- Forearm of a wafer robot; elbow and wrist axes 86 mm apart. It hides a belt drive.
- Datum: elbow axis, underside, z 0; x toward the wrist.
- Elbow shaft: flange 29.97 mm across, z 12.5 to 19, with four M3 threads on a 12 mm radius at 45°.
- Wrist housing: 20.97 mm body from z 11 to 22; its flange lies on top at z 22, with three M3 screws on a 13.5 mm radius, from 0°.
- Wrist pulley: 30.2 mm across, up to z 9.6. Belt 6 mm wide at z 5.3.
- Belt tensioner: 19 mm roller, which swings 1.4 mm about an M3 screw from above at (44.5, -6.3); its stud reaches z 18.
- Belt and tube are fitted from below, and then closed in.
- 25 N may press 152 mm beyond the wrist.
- Wafers pass above. 120 a year.

Dirt must not rise to the wafers, so the top stays closed and the pocket opens downward. I mill it from 6061 bar, since 120 a year would not repay a casting tool, and anodise it black with the seats masked.

The outline is two circles, 25 and 17.5 mm in radius, joined by tangents. Walls are 5 mm and the roof 4 mm, which makes a deep channel that is stiff against the 25 N. Toward the wrist the pocket is only 10 mm deep. The 12 mm of solid metal above holds the housing in a 21 mm bore and gives its screws 7 mm of thread.

The wrist pulley needs more room than 5 mm walls leave, so they thin to 2 mm there, which clears it by 0.4 mm. A 23 mm recess frees the roller. A seat 1 mm deep in the roof centres the shaft's flange, and the screws above are countersunk. Four M2 threads in the rim take a cover.

The part in OpenSCAD (millimetres):

```openscad
// Outer link.

$fn = 96;
eps = 0.01;

SCREW = 3;
CLEAR = 3.4;
COUNTERSINK = 6.5;  // the highest head does not stand proud
CHAMFER = 0.3;  // at the mouth of the wrist housing's bore
LINK = 86;
ELBOW_R = 25;
WRIST_R = 17.5;
WALL = 5;
ROOF = 4;
SEAT = 1;
OUTER_HEIGHT = 22;
OUTER_COVER_X = [23, 59];
COVER_EDGE = 2.8;
COVER_SCREW = 2;
COVER_TAPPED = 6;
BOSS_UP = 10;
BOSS_R = 17;
POCKET_FILLET = 5.5;
SHAFT_FLANGE_D = 30;
SHAFT_SCREW_R = 12;
IDLER_ROOM = 23;
IDLER_SCREW = [44.5, -6.3];
WRIST_BODY_D = 21;
WRIST_SCREW_R = 13.5;
WRIST_TAPPED = 7;

// Points evenly round a circle.
function ring(radius, count, start = 0) =
    [for (k = [0 : count - 1]) polar(radius, start + 360 * k / count)];

function polar(radius, angle) = [radius * cos(angle), radius * sin(angle)];

SHAFT_SCREWS = ring(SHAFT_SCREW_R, 4, 45);
WRIST_SCREWS = ring(WRIST_SCREW_R, 3);
OUTER_ENDS = [[0, 0, ELBOW_R], [LINK, 0, WRIST_R]];
WRIST_ROOM = [[IDLER_SCREW[0], 0, WRIST_R - 3], [LINK, 0, WRIST_R - 2]];  // thinner walls round the wrist pulley

taper = asin((ELBOW_R - WRIST_R) / LINK);

// Half the link's width at x, measured to a line set in from the flank.
function flank(x, inset) = (ELBOW_R - inset - x * sin(taper)) / cos(taper);

OUTER_COVER_SCREWS = [for (x = OUTER_COVER_X, side = [-1, 1]) [x, side * flank(x, COVER_EDGE)]];

// The outline of arcs and tangents round the wheels (x, y, r).
module band(wheels, out = 0) {
    hull()
        for (wheel = wheels)
            translate([wheel[0], wheel[1]]) circle(wheel[2] + out);
}

module deep_pocket() {
    x = LINK - BOSS_R - POCKET_FILLET;
    hull() {
        circle(ELBOW_R - WALL);
        for (side = [-1, 1])
            translate([x, side * flank(x, WALL + POCKET_FILLET)]) circle(POCKET_FILLET);
    }
}

// Cuts an outline upwards from the underside.
module pocket(height) {
    translate([0, 0, -eps]) linear_extrude(height + eps) children();
}

// Holes down from the top face.
module holes(points, d, depth) {
    for (p = points)
        translate([p[0], p[1], OUTER_HEIGHT - depth]) cylinder(d = d, h = depth + eps);
}

module countersunk(points) {
    sink = (COUNTERSINK - SCREW) / 2;
    holes(points, CLEAR, ROOF + eps);
    for (p = points)
        translate([p[0], p[1], OUTER_HEIGHT - sink])
            cylinder(r1 = SCREW / 2, r2 = COUNTERSINK / 2 + eps, h = sink + eps);
}

// A link, pocketed from below, with a boss at its far end and a seat for its shaft's flange.
module link_shell() {
    difference() {
        linear_extrude(OUTER_HEIGHT) band(OUTER_ENDS);
        pocket(BOSS_UP) band(OUTER_ENDS, -WALL);
        pocket(OUTER_HEIGHT - ROOF) deep_pocket();
        pocket(BOSS_UP) translate(IDLER_SCREW) circle(d = IDLER_ROOM);
        translate([0, 0, OUTER_HEIGHT - ROOF - eps])
            cylinder(d = SHAFT_FLANGE_D, h = SEAT + eps);
        countersunk(concat(SHAFT_SCREWS, [IDLER_SCREW]));
        pocket(COVER_TAPPED)
            for (p = OUTER_COVER_SCREWS)
                translate(p) circle(d = COVER_SCREW);
    }
}

difference() {
    link_shell();
    pocket(BOSS_UP) band(WRIST_ROOM);
    translate([LINK, 0, 0]) {
        translate([0, 0, -eps]) cylinder(d = WRIST_BODY_D, h = OUTER_HEIGHT + 2 * eps);
        // lead-in
        translate([0, 0, OUTER_HEIGHT - CHAMFER - eps])
            cylinder(r1 = WRIST_BODY_D / 2 - eps, r2 = WRIST_BODY_D / 2 + CHAMFER + eps, h = CHAMFER + 2 * eps);
        holes(WRIST_SCREWS, SCREW, WRIST_TAPPED);
    }
}
```
